Gels lie on a lit table that slides 200 mm out of an imager. This part is the table's body. Lengths are from the lens axis, heights from the bench.

- Ball slides bear 139 mm to each side. Their M4 screws are 53 mm high, 31 mm forward and 69 mm back; the slides begin 81 mm forward.
- Nine UV tubes lie crosswise, 19 mm apart, 60 mm high. Their holders stand 24.5 mm below the tubes' axes, each on two M3 screws 10 mm apart, 111.3 mm out.
- A 120 x 60 mm ballast and four reflector standoffs fix to the floor. The ballast's two M3 screws are 50 mm forward and back; the standoffs are 28.5 mm forward and back, 90 mm to each side.
- A glass frame, 181 x 278 mm, rests on top, 83 mm high. A cover screws to the sides 76 mm high, 40 mm forward and back.
- The mouth is 312 mm wide, its sill 30 mm high. The shut door reaches 94.3 mm forward of the axis.
- Carry 20 N on the glass, a 2 kg dish. A hand may pull one side with 40 N.
- Cable and earth wire enter behind.
- 600 a year.

Lamps, slides, cover and glass all rest on or fix to this one part, on its floor and walls. A folded tray gives all those faces from a single blank, with every hole laser cut in place. I choose 1.5 mm 5052-H32: it bends well and keeps the moving table light.

The tray is 184 x 278 mm, centred under the lens, and its width fits straight between the slides. Its floor is 34 mm high and clears the sill by 4 mm; the heads of the M3 screws under it, 2.4 mm high, leave 1.6 mm. The side walls rise to 83 mm, so the dish's weight passes from the glass frame down into them and on to the slides. Front and rear walls end 0.5 mm lower and leave the frame to sit on the sides.

At the front, each side wall turns outward into a finger tab, 16 mm high and 11 mm wide, with 9.5 mm free behind it. With 40 N at one tab's tip the fold sees 40 x 11 / (16 x 1.5² / 6) = 73 MPa, well below yield.

Holes in the rear wall take an earth stud and a cable grommet.

CAD program (FreeCAD, mm):

```python
"""Table pan."""

import FreeCAD as App
import Part
from FreeCAD import Vector

BACK, LEFT, UP = Vector(1, 0, 0), Vector(0, 1, 0), Vector(0, 0, 1)
SIDES = (-1, 1)
M3_CLEAR = 3.4
M4 = 4
CLINCH_M3 = 4.2
CLINCH_M4 = 5.4
GROMMET = 9
T = 1.5
AXIS_X = 136  # the optical axis
PAN_X = (44, 228)
PAN_Y = 139
PAN_Z = (34, 84.5)
SLIDE_X = 155
SLIDE_Z = 53
TUBE_LONG = 212
TUBE_X = [AXIS_X + 19 * k for k in range(-4, 5)]

PAN_GROMMET = Vector(PAN_X[1] - T, 12, 44)
EARTH_STUD = Vector(PAN_X[1] - T, -20, 60)
RUNNER_NUTS = [Vector(SLIDE_X + s * 50, -PAN_Y, SLIDE_Z) for s in SIDES]
HOLDER_HOLES = [Vector(x + i * 5, s * (TUBE_LONG / 2 + 0.3 + 5), PAN_Z[0]) for s in SIDES for x in TUBE_X for i in SIDES]
BALLAST_SCREWS = [Vector(AXIS_X + s * 50, 0, PAN_Z[0]) for s in SIDES]
REFLECTOR_SCREWS = [Vector(AXIS_X + i * 57 / 2, j * 180 / 2, PAN_Z[0]) for i in SIDES for j in SIDES]  # between the tubes
TABLE_SCREWS = [Vector(AXIS_X + i * 40, -PAN_Y, 76) for i in SIDES]  # they draw the cover's masked flanges onto the pan's nuts, which earths it


def bent(points, run, t=T):
    """Sheet along a centre line, bent at an inner radius of one thickness, extruded along run."""
    axis = Vector(run).normalize()
    normals = [axis.cross((q - p).normalize()) for p, q in zip(points, points[1:])]
    faces = {s: [] for s in SIDES}
    bends = {t: [], 2 * t: []}
    for point, a, b in zip(points, normals[:1] + normals, normals + normals[-1:]):
        for s, corners in faces.items():
            corner = point + (a + b) * (s * t / 2 / (1 + a.dot(b)))
            corners.append(corner)
            if a != b:
                bends[t if s * a.cross(b).dot(axis) > 0 else 2 * t].append(corner + run * 0.5)
    outline = faces[1] + faces[-1][::-1]
    sheet = Part.Face(Part.makePolygon(outline + outline[:1])).extrude(run)
    for radius, middles in bends.items():
        edges = [e for e in sheet.Edges if any((e.CenterOfMass - m).Length < 0.001 for m in middles)]
        sheet = sheet.makeFillet(radius, edges)
    return sheet


def bores(places, d, depth, way):
    """Holes from the places along way."""
    return [Part.makeCylinder(d / 2, depth, p, way) for p in places]


(x0, x1), (z0, z1), side = PAN_X, PAN_Z, PAN_Y - T / 2

ends = bent([Vector(x, 3 - side, z) for x, z in (
    (x0 + T / 2, z1 - 2), (x0 + T / 2, z0 + T / 2), (x1 - T / 2, z0 + T / 2), (x1 - T / 2, z1 - 2))], LEFT * (2 * (side - 3)))
flanks = bent([Vector(x0 + 4, y, z) for y, z in (
    (-side, z1 - T), (-side, z0 + T / 2), (side, z0 + T / 2), (side, z1 - T))], BACK * (x1 - x0 - 8))
tabs = [bent([Vector(x, s * y, SLIDE_Z - 8) for x, y in (
    (x0 + 10, side), (x0 + T / 2, side), (x0 + T / 2, PAN_Y + 11))], UP * 16) for s in SIDES]  # finger tabs
pan = ends.multiFuse([flanks] + tabs).removeSplitter()
pan = pan.makeFillet(1.5, [e for e in pan.Edges if abs(e.CenterOfMass.y) > PAN_Y + 10 and e.BoundBox.XLength > 1])

holes = bores(BALLAST_SCREWS + HOLDER_HOLES, M3_CLEAR, T, UP)
holes += bores(RUNNER_NUTS, CLINCH_M4, 2 * PAN_Y, LEFT)
holes += bores(REFLECTOR_SCREWS, CLINCH_M3, T, UP)
holes += bores(TABLE_SCREWS, CLINCH_M3, 2 * PAN_Y, LEFT)
holes += bores([EARTH_STUD], M4, T, BACK) + bores([PAN_GROMMET], GROMMET, T, BACK)

result = pan.cut(holes)
Part.show(result)
```
